We need 400 tyres a year for the driven wheels of a small indoor robot that runs on printed contest mats. The tyre goes on a rigid plastic rim, 50 mm in diameter and 20 wide, with a V-groove round its middle, 4 wide and 1 deep; the finished wheel should measure close to 60 mm. It normally carries 5.5 N, or 31 N when somebody leans on the robot, has to grip without marking the mat, and is fitted by hand.

Grip at only 5.5 N calls for a soft rubber, and silicone grips smooth mats without marking them. The tyre is a plain ring, pressed in a two-part mould.

The tyre should hold without glue, so that it goes on by hand. Its bore is 48.8 mm on the 50 mm rim, a stretch of 1.2 / 48.8 = 2.5%. A rib 1 mm high and 4 wide inside drops into the rim's groove and stops the tyre from walking off sideways. The mould parts at the crest of that rib, so each half of the core pulls out freely.

The tread is flat, with 2.5 mm radii at the shoulders, which leaves 15 mm on the mat. It is moulded at 60 mm outside. Stretched on the rim, it grows by about 1 mm, which the robot's distance calibration has to take up.

The part in FreeCAD (millimetres):

```python
"""Tyre."""

import math
import FreeCAD as App
import Part
from FreeCAD import Vector

WHEEL_D = 60
WHEEL_W = 20
RIM_D = 50
TYRE_R = 2.5
TYRE_RIB = 1
TYRE_GRIP = 1.2

seat = (RIM_D - TYRE_GRIP) / 2
r = WHEEL_D / 2
h = WHEEL_W / 2
k = TYRE_R * (1 - math.sqrt(0.5))

lower_start = Vector(r - TYRE_R, 0, -h)
lower_end = Vector(r, 0, -h + TYRE_R)
upper_start = Vector(r, 0, h - TYRE_R)
upper_end = Vector(r - TYRE_R, 0, h)

lower_arc = Part.Arc(lower_start, Vector(r - k, 0, -h + k), lower_end).toShape()
side = Part.makeLine(lower_end, upper_start)
upper_arc = Part.Arc(upper_start, Vector(r - k, 0, h - k), upper_end).toShape()
inside = Part.makePolygon([
    upper_end,
    Vector(seat, 0, h),
    Vector(seat, 0, 2 * TYRE_RIB),
    Vector(seat - TYRE_RIB, 0, 0),
    Vector(seat, 0, -2 * TYRE_RIB),
    Vector(seat, 0, -h),
    lower_start,
])

section = Part.Face(Part.Wire([lower_arc, side, upper_arc] + inside.Edges))
tyre = section.revolve(Vector(0, 0, 0), Vector(0, 0, 1), 360)

result = tyre
Part.show(result)
```
